We need the part of a size 1 Miller laryngoscope that goes into a child's mouth, lifts the tongue and leaves a channel to look along. It's used once.

Datum: the handle's axis, and the height of the hinge pin.

- A steel tab, 1.5 mm thick, is welded on the blade's back in a plane 5.1 mm to one side of the axis. It reaches from 11.4 mm ahead to 11.6 mm behind, and 13.4 mm up.
- The handle's cheeks reach 3.4 mm up; pass over them.
- A light guide in a 6.7 mm sleeve crosses that plane at 34°, 37.6 mm ahead and 12.9 mm up. It's put through about 15 mm further back and slid forward.

Overall length is 90 to 115 mm, and the front 40 mm stays within 16 × 15 mm. The tip lifts 65 N, taken 3 mm behind its end, and mustn't break at 150 N. No sharp edges. 200,000 a year.

Stiffness in a thin section points to metal, and the volume to press tools: annealed stainless 304 sheet, 1.6 mm, blanked, formed, pierced and coined.

The sheet makes a gutter 14.1 mm wide, a web in the tab's plane and a top flange, 13.1 mm tall in all. The underside runs 4.9 mm above the pin, 1.5 mm over the cheeks. Length is about 103 mm. The web ends 34 mm from the tip in an R7 gusset. Ahead of that the gutter alone has a section modulus of about 9 mm³, so 65 N on 24.3 mm gives about 175 MPa, under the yield of some 215. At 150 N it bends but doesn't tear.

The window is 35.5 × 9.3 mm, long enough for the guide to go through and slide forward. The tip curves about 6 mm toward the handle, to lift the epiglottis. Corners are rounded, and all edges are coined to R0.7.

CAD program (FreeCAD, mm):

```python
"""Spatula."""

import FreeCAD as App
import Part
from FreeCAD import Vector
from math import asin, cos, degrees, hypot, radians, sin

EDGE_R = 0.4
SHEET, BLUNT_R, CORNER_R = 1.6, 0.7, 3
REAR_X, TIP_X, TIP_R, UNDERSIDE, WEB_TOP = 12.6, -90.3, 7, 4.9, 18
BOW_X, BOW_R, BOW_ANGLE, DROOP_R, DROOP_ANGLE = -22, 900, 2.7, 95, 20
GUTTER_H, WEB_FRONT, GUSSET_R, FLANGE_TAPER = 4.2, -56, 7, 12
WINDOW_X, WINDOW_Z, WINDOW_L, WINDOW_H, WINDOW_SLANT = -32, 12.7, 35.5, 9.3, 0.8
WEB_Y, KEEL_R, FLOOR_W, LIP_R, LIP_ANGLE, FLANGE_R, FLANGE_W = -5.1, 5, 2.8, 8, 52, 4, 5  # across the channel
LIP_Y = WEB_Y - KEEL_R - FLOOR_W - LIP_R * sin(radians(LIP_ANGLE))
GUTTER_Y, FLANGE_Y = (WEB_Y + LIP_Y) / 2, WEB_Y - FLANGE_R - FLANGE_W
FLANGE_H = WEB_TOP - UNDERSIDE
STEPS, MARGIN = 80, 0.5  # of the surfaces that trim the sheet


def swing(center, radius, angle):
    """The point on a circle at an angle from its top, counterclockwise."""
    return center[0] - radius * sin(radians(angle)), center[1] + radius * cos(radians(angle))


# centres of the blade's two arcs, from the side
BOW = (BOW_X, UNDERSIDE - BOW_R)
DROOP = swing(BOW, BOW_R - DROOP_R, BOW_ANGLE)


def between(start, end):
    """Evenly spaced values from start to end."""
    return [start + (end - start) * step / STEPS for step in range(STEPS + 1)]


def channel_line(depth=0.0):
    """Across the channel, from the flange down the web and through the gutter to the open lip: its outside, or a line so far inside it."""
    bend = (WEB_Y - FLANGE_R, WEB_TOP - FLANGE_R)
    keel = (WEB_Y - KEEL_R, UNDERSIDE + KEEL_R)
    lip = (WEB_Y - KEEL_R - FLOOR_W, UNDERSIDE + LIP_R)
    start = Vector(BOW_X, FLANGE_Y, WEB_TOP - depth)
    edges = []
    for center, radius, first, last in (
        (bend, FLANGE_R, 0, -90),
        (keel, KEEL_R, -90, -180),
        (lip, LIP_R, 180, 180 - LIP_ANGLE),
    ):
        a, b, c = [Vector(BOW_X, *swing(center, radius - depth, angle)) for angle in (first, (first + last) / 2, last)]
        edges += [Part.LineSegment(start, a).toShape(), Part.Arc(a, b, c).toShape()]
        start = c
    return edges, Vector(BOW_X, FLANGE_Y, WEB_TOP - depth), start


def make_channel():
    """The bent sheet from the heel to past the tip, before it is trimmed."""
    outside, outer_flange, outer_lip = channel_line()
    inside, inner_flange, inner_lip = channel_line(SHEET)
    lip_edge = Part.LineSegment(outer_lip, inner_lip).toShape()
    flange_edge = Part.LineSegment(inner_flange, outer_flange).toShape()
    section = Part.Face(Part.Wire(outside + [lip_edge] + inside[::-1] + [flange_edge]))

    axis = Vector(0, -1, 0)
    bow_center, droop_center = Vector(BOW[0], 0, BOW[1]), Vector(DROOP[0], 0, DROOP[1])
    straight = section.extrude(Vector(REAR_X - BOW_X, 0, 0))
    bow = section.revolve(bow_center, axis, BOW_ANGLE)
    droop = section.rotated(bow_center, axis, BOW_ANGLE).revolve(droop_center, axis, DROOP_ANGLE)
    return straight.multiFuse([bow, droop]).removeSplitter()


def on_web(x, z):
    """The place on the outside of keel, web or bend seen at a point from the side: x, y, height over the underside, facing."""
    height = z - UNDERSIDE if x > BOW_X else hypot(x - BOW[0], z - BOW[1]) - BOW_R
    if height < KEEL_R:
        radius, rise = KEEL_R, height - KEEL_R
    else:
        radius, rise = FLANGE_R, max(0.0, height - (FLANGE_H - FLANGE_R))
    lean = asin(rise / radius)
    return x, WEB_Y - radius * (1 - cos(lean)), height, degrees(lean) - 90


def on_gutter(x, y):
    """The place on the outside of keel, floor or lip seen at a point from below: x, y, height over the underside, facing."""
    keel_y = WEB_Y - KEEL_R
    if y > keel_y:
        radius, run = KEEL_R, y - keel_y
    else:
        radius, run = LIP_R, min(0.0, y - (keel_y - FLOOR_W))
    lean = asin(run / radius)
    return x, y, radius * (1 - cos(lean)), degrees(lean) - 180


def reach(x, y, height, facing, depth):
    """The point at a depth square below a place on the outside."""
    y, lift = swing((y, height), -depth, facing)
    turn = degrees(asin((BOW_X - x) / (BOW_R + height)))
    if turn <= 0:
        return Vector(x, y, UNDERSIDE + lift)
    center, radius = BOW, BOW_R
    if turn > BOW_ANGLE:
        center, radius = DROOP, DROOP_R
        turn = degrees(asin((DROOP[0] - x) / (DROOP_R + height)))
    x, z = swing(center, radius + lift, turn)
    return Vector(x, y, z)


def strip(places):
    """A surface square through the sheet, along a row of places on its outside."""
    outer = [reach(*place, -MARGIN) for place in places]
    inner = [reach(*place, SHEET + MARGIN) for place in places]
    if len(places) == 2:
        return Part.Face(Part.makePolygon([outer[0], outer[1], inner[1], inner[0], outer[0]]))
    edges = []
    for points in (outer, inner):
        curve = Part.BSplineCurve()
        curve.interpolate(Points=points, Parameters=[float(i) for i in range(len(points))])
        edges.append(curve.toShape())
    return Part.makeRuledSurface(edges[0], edges[1])


def trim(sheet, rows):
    """The larger part of the sheet, split square along rows of places."""
    wall = Part.Shell([strip(places) for places in rows])
    pieces = sheet.generalFuse([wall])[0]
    return max(pieces.Solids, key=lambda piece: piece.Volume)


def ahead_of_web():
    """From the side: what is trimmed away over the gutter, where the web runs out in a gusset."""
    radius = BOW_R + GUTTER_H + GUSSET_R
    turn = degrees(asin((BOW_X - WEB_FRONT + GUSSET_R) / radius))
    center = swing(BOW, radius, turn)
    gusset = [on_web(*swing(center, GUSSET_R, angle)) for angle in between(-90, turn - 180)]

    bend = (WEB_Y - FLANGE_R, FLANGE_H - FLANGE_R)
    flange = [(WEB_FRONT, FLANGE_Y - 1, FLANGE_H, 0), (WEB_FRONT, bend[0], FLANGE_H, 0)]
    front = [(WEB_FRONT, *swing(bend, FLANGE_R, facing), facing) for facing in between(0, gusset[0][3])]
    gutter = [(x, *gusset[-1][1:]) for x in between(gusset[-1][0], TIP_X - 10)]
    return [flange, front, gusset, gutter]


def flange_taper():
    slope = FLANGE_W / (2 * FLANGE_TAPER)
    start = WEB_FRONT + FLANGE_TAPER
    return [[(x, FLANGE_Y - slope * (x - start), FLANGE_H, 0) for x in between(start + 2, WEB_FRONT - 2)]]


def blade_plan():
    """The round tip, from the keel to the lip."""
    half_flat = (WEB_Y - LIP_Y + EDGE_R) / 2 - TIP_R
    web_side, lip_side = GUTTER_Y + half_flat, GUTTER_Y - half_flat
    keel_y = WEB_Y - KEEL_R

    def tip_x(y):
        return TIP_X + TIP_R - (TIP_R**2 - (y - web_side) ** 2) ** 0.5

    keel = [keel_y + KEEL_R * sin(radians(angle)) for angle in between(85, 0)]
    return [
        [on_gutter(tip_x(y), y) for y in keel],
        [on_gutter(tip_x(y), y) for y in between(keel_y, web_side)],
        [on_gutter(TIP_X, web_side), on_gutter(TIP_X, lip_side)],
        [on_gutter(*swing((TIP_X + TIP_R, lip_side), TIP_R, angle)) for angle in between(90, 180)],
    ]


def window():
    radius = WINDOW_H / 2
    reach_x = WINDOW_L / 2 - radius
    right = swing((WINDOW_X, WINDOW_Z), reach_x, WINDOW_SLANT - 90)
    left = swing((WINDOW_X, WINDOW_Z), reach_x, WINDOW_SLANT + 90)
    right_end = [swing(right, radius, angle) for angle in between(WINDOW_SLANT, WINDOW_SLANT - 180)]
    left_end = [swing(left, radius, angle) for angle in between(WINDOW_SLANT - 180, WINDOW_SLANT - 360)]
    bottom = list(zip(between(right_end[-1][0], left_end[0][0]), between(right_end[-1][1], left_end[0][1])))
    top = list(zip(between(left_end[-1][0], right_end[0][0]), between(left_end[-1][1], right_end[0][1])))
    return [[on_web(x, z) for x, z in side] for side in (right_end, bottom, left_end, top)]


def creases(part):
    """The edges at which two faces meet at an angle."""

    def is_crease(edge):
        middle = edge.valueAt((edge.FirstParameter + edge.LastParameter) / 2)
        normals = [
            face.normalAt(*face.Surface.parameter(middle)) for face in part.ancestorsOfType(edge, Part.Face)
        ]
        return normals[0].cross(normals[-1]).Length > sin(radians(1))

    return [edge for edge in part.Edges if is_crease(edge)]


def make_spatula():
    """Gutter, web and flange in one sheet, with every edge coined round. Beside the guide, the gutter leaves a lane for sight and tube."""
    spatula = make_channel()
    for rows in (ahead_of_web(), flange_taper(), blade_plan(), window()):
        spatula = trim(spatula, rows)

    for place in [edge.CenterOfMass for edge in creases(spatula) if abs(edge.Length - SHEET) < 0.01]:
        corner = min(spatula.Edges, key=lambda edge: edge.CenterOfMass.distanceToPoint(place))
        spatula = spatula.makeFillet(CORNER_R, [corner])
    return spatula.makeFillet(BLUNT_R, creases(spatula))


result = make_spatula()
Part.show(result)
```
